Each door of a shape-changing toy car hangs on a lever that also swings it open. One is needed for the left door and one for the right.

Datum: the upright hinge axis.

- Hinge: a fixed 5 mm spigot, in a space 5.5 mm high.
- Door: an oblong socket for 8.5 x 3.4 mm, 31.5 to 40 mm ahead of the axis, entered from the inside and reaching from 0.6 to 5.6 mm outboard. It lies at mid height of the hinge space.
- Drive: a 3.2 mm upright pin, 16.4 mm inboard of the axis, moves 11.5 mm straight forward. The door must open by 35°.
- A fixed body panel begins about 24 mm ahead of the axis and runs rearward, its inner face about 6 mm outboard.
- A child's hand can put 380 N mm on the hinge, from 4.2 N at the door's edge 90 mm ahead.
- 200,000 a year.

A straight arm from hinge to door would strike the fixed panel as it swings. The arm therefore bends inboard like a goose-neck and passes round the panel's front edge.

The pin's path gives the angle: atan(11.5 / 16.4) = 35°. Its distance from the axis grows from 16.4 to 20 mm, so the drive end is a slot 3.4 mm wide that covers both, with about 2 mm of wall round it.

The lever is moulded in ABS, 3.4 mm thick, so that its end fits the door's socket and can be cemented there. At the bend the arm is about 7 mm wide. There 4.2 N x 65 mm gives 10 MPa, a quarter of ABS's strength.

The knuckle is 8.4 mm across and 5.2 mm high, taller than the arm, which limits the door's sag on the spigot. Its bore is 5.15 mm. All of it is symmetrical about the middle plane, so one mould serves both doors: the lever is simply turned over.

As drawn, no wall has draft, and the lever could drag in the mould. The mould should part at the middle plane, and every upright wall, in the slot and bore too, needs 0.5° from there to each face. Over the knuckle's 2.6 mm that takes off only 0.02 mm, so the fits stay and the lever can still be turned over.

CAD program (build123d, mm):

```python
"""Door lever. The door's goose-neck hinge and its slot; turned over, it serves the other door. It lies about z = 0.

Drawn for the left door: the hinge axis stands at x = 167.5, y = -39; x runs to the car's rear, and outboard is -y."""

import math
from build123d import *

DRAFT = 0.7  # degrees, the default for bosses and deep holes; nothing on this lever has any
GAP = 0.2  # between moulded faces that pass each other


def polar(centre, radius, degrees):
    return centre[0] + radius * math.cos(math.radians(degrees)), centre[1] + radius * math.sin(math.radians(degrees))


def heading(a, b):
    return math.degrees(math.atan2(b[1] - a[1], b[0] - a[0]))


NECK_AT = (144, 39)
NECK_SWING = 70
LEVER = 10
LEVER_AT, LEVER_OPEN = (polar(NECK_AT, LEVER, -90 + way * NECK_SWING / 2) for way in (1, -1))
STROKE = LEVER_AT[0] - LEVER_OPEN[0]
DOOR_AT, DOOR_SWING = (167.5, -39), 35
DOOR_PIN = (DOOR_AT[0], DOOR_AT[1] + STROKE / math.tan(math.radians(DOOR_SWING)))
SLIDE_PEG = 3.2
KNUCKLE_Z = (31.9, 37.1)
DOOR_ARM_Z = (32.8, 36.2)
KNUCKLE_D = 8.4
SPIGOT = 5
TENON_X, TENON_Y = (127.5, 136), (-44.6, -39.6)


def outline(path):
    """A closed face through corners; a list among them is a smooth curve."""
    runs = [step if isinstance(step, list) else [step] for step in path]
    edges = []
    for run, following in zip(runs, runs[1:] + runs[:1]):
        if len(run) > 1:
            edges.append(Edge.make_spline([Vector(*p) for p in run]))
        if math.dist(run[-1], following[0]) > 1e-6:
            edges.append(Edge.make_line(run[-1], following[0]))
    return upright(Face(Wire(edges)))


def upright(face):
    return face if face.normal_at().Z > 0 else -face


def strap(a, b, d, d_end=None):
    """Two circles and the tangents that join them."""
    ra, rb, way = d / 2, (d_end or d) / 2, heading(a, b)
    side = math.degrees(math.acos((ra - rb) / math.dist(a, b)))
    p, q, r, s = polar(a, ra, way + side), polar(a, ra, way - side), polar(b, rb, way - side), polar(b, rb, way + side)
    return upright(Face(Wire([Edge.make_three_point_arc(p, polar(a, ra, way + 180), q), Edge.make_line(q, r), Edge.make_three_point_arc(r, polar(b, rb, way), s), Edge.make_line(s, p)])))


def post(centre, d, root, tip, draft=DRAFT, plane=Plane.XY):
    """A round boss or hole, d across at its root."""
    high = abs(tip - root)
    base = Plane((*centre, root), (1, 0, 0), (0, 0, 1 if tip > root else -1))
    solid = Solid.make_cone(d / 2, d / 2 - high * math.tan(math.radians(draft)), high, base) if draft else Solid.make_cylinder(d / 2, high, base)
    return plane * solid


def bore(centre, d, mouth, end, lead=0.3, plane=Plane.XY):
    """A hole with a lead-in at its mouth. A deep one goes on with draft."""
    way, deep = 1 if end > mouth else -1, abs(end - mouth)
    plain = deep if deep <= 2.5 * d else lead + 2
    floor = [(d / 2 - (deep - plain) * math.tan(math.radians(DRAFT)), end)] if plain < deep else []
    section = outline([(0, mouth - way * 0.1), (d / 2 + lead + 0.1, mouth - way * 0.1), (d / 2, mouth + way * lead), (d / 2, mouth + way * plain), *floor, (0, end)])
    return plane * Solid.revolve(Plane.XZ * section, 360, Axis.Z).translate((*centre, 0))


def cut(*solids):
    for solid in solids:
        add(solid, mode=Mode.SUBTRACT)


(x, y), half = DOOR_AT, (DOOR_ARM_Z[1] - DOOR_ARM_Z[0]) / 2
reach, knuckle = math.hypot(STROKE, DOOR_PIN[1] - y), (KNUCKLE_Z[1] - KNUCKLE_Z[0]) / 2
with BuildPart() as lever:
    with BuildSketch(Plane.XY.offset(-half)):
        add(outline([(TENON_X[0], TENON_Y[0]), (TENON_X[1], TENON_Y[0]), (TENON_X[1], TENON_Y[1] + 0.1), (138, TENON_Y[1] + 0.1), (140, -28.2), (143, -26.9), (152, -32.7), (x, y - 2),
                     (x, y + 9), (152, -20), (141, -19.9), (133.5, -23),
                     (TENON_X[0] - 1, TENON_Y[1] + 2), (TENON_X[0] - 1, TENON_Y[1] + 0.1), (TENON_X[0], TENON_Y[1] + 0.1)]))
        add(strap(DOOR_AT, (x, y + reach), 6.4, 7.6))
        add(strap((x, DOOR_PIN[1] - 0.3), (x, y + reach + 0.3), SLIDE_PEG + GAP), mode=Mode.SUBTRACT)
    extrude(amount=2 * half)
    add([post(DOOR_AT, KNUCKLE_D, 0, way * knuckle, 0) for way in (1, -1)])
    cut(*[bore(DOOR_AT, SPIGOT + 0.15, way * knuckle, 0, 0.2) for way in (1, -1)])

result = lever.part
```
